Holds the fixed axle of one hub motor under a robot's axle beam. Datum: the axle's axis; sizes in mm.

- Axle: 20 across, with a flat 8.5 below the axis, 33 long.
- Below: a steel bar, 52 × 30 × 12, with two M8 threads 34 apart fore and aft, is drawn up against the flat.
- Above: a 7.94 plate, underside 17.1 over the axis. It has 9 mm holes for the same bolts, and a hole and a slot for 6 mm dowels, 58 apart.
- Outboard: a brake with two M5 threads 60 apart, level with the axis.
- Along the axle there are 34 for this part.
- Loads: 18 N m of motor torque; a 2 kN kerb blow on the wheel, 116 outboard of this part's middle.
- 240 a year; wet and salty.

The axle lies in a half-round seat of 10 mm radius, open downward, and the bar presses it up by its flat. The block's foot ends 7.9 mm below the axis, 0.6 above the flat. The bar therefore never touches the block, and all the bolts' force goes into the axle. The flat takes the motor's torque.

The kerb blow twists the block by 2 kN × 116 mm = 232 N m. Two dowels pressed into the top, 58 mm apart, take 4 kN each, along the axle. The one in the plate's round hole also takes the blow's own 2 kN, as the slot gives way fore and aft: √(4² + 2²) = 4.47 kN, or 158 MPa over 28.3 mm². They keep the wheel's toe without relying on friction.

The block is 72 × 25 × 30 mm, sawn from 6061-T6 flat bar. That leaves 7.1 mm over the seat and 2.5 between seat and bolt holes. The open seat is milled straight through, and the dowel holes are reamed.

CAD program (build123d, mm):

```python
"""Axle block. The origin lies on the axle's axis at the block's inboard face, with x fore and aft, y up and z outboard.
The bar presses the axle's flat, and so the axle, into this seat. Two dowels hold the wheel's toe: a kerb's blow of 2 kN shears the harder loaded one with 158 MPa."""

from build123d import *

SIDES = (1, -1)  # the block's two ends, fore and aft
CLEAR = {3: 3.4, 4: 4.5, 5: 5.5, 8: 9}  # clearance holes
BRAKE_SCREW_X = 30
AXLE_D = 20
BLOCK_L = 72
BLOCK = 30
BLOCK_H = 25
BLOCK_FOOT = -7.9
CLAMP_BOLT_X = 17
BLOCK_DOWEL, BLOCK_DOWEL_X, BLOCK_DOWEL_SUNK, DOWEL_FIT = (6, 16), 29, 8.5, 0.02  # pressed into the block, and a slip fit in the beam


def level(z):
    """Sketch plane with (x, y); it extrudes outboard."""
    return Plane.XY.offset(z)


def crosswise(y):
    """Sketch plane with (x, z); it extrudes downward."""
    return Plane.XZ.offset(-y)


def bosses(plane, points, d, height, mode=Mode.ADD):
    with BuildSketch(plane) as circles:
        with Locations(*points):
            Circle(d / 2)
    extrude(circles.sketch, amount=height, dir=plane.z_dir, mode=mode)


def holes(plane, points, d, depth):
    bosses(plane, points, d, depth, Mode.SUBTRACT)


def pads(plane, points, size, height, radius=0, mode=Mode.ADD):
    with BuildSketch(plane) as rectangles:
        with Locations(*points):
            if radius:
                RectangleRounded(*size, radius)
            else:
                Rectangle(*size)
    extrude(rectangles.sketch, amount=height, dir=plane.z_dir, mode=mode)


with BuildPart() as block:
    pads(level(0), [(0, BLOCK_FOOT + BLOCK_H / 2)], (BLOCK_L, BLOCK_H), BLOCK)
    with BuildSketch():
        with Locations((0, -AXLE_D / 2)):
            SlotCenterToCenter(AXLE_D, AXLE_D, rotation=90)
    extrude(amount=BLOCK, mode=Mode.SUBTRACT)
    holes(level(0), [(s * BRAKE_SCREW_X, 0) for s in SIDES], CLEAR[5], BLOCK)
    holes(crosswise(BLOCK_FOOT), [(s * CLAMP_BOLT_X, BLOCK / 2) for s in SIDES], CLEAR[8], -BLOCK_H)
    holes(crosswise(BLOCK_FOOT + BLOCK_H), [(s * BLOCK_DOWEL_X, BLOCK / 2) for s in SIDES], BLOCK_DOWEL[0] - DOWEL_FIT, BLOCK_DOWEL_SUNK + 1)

result = block.part
```
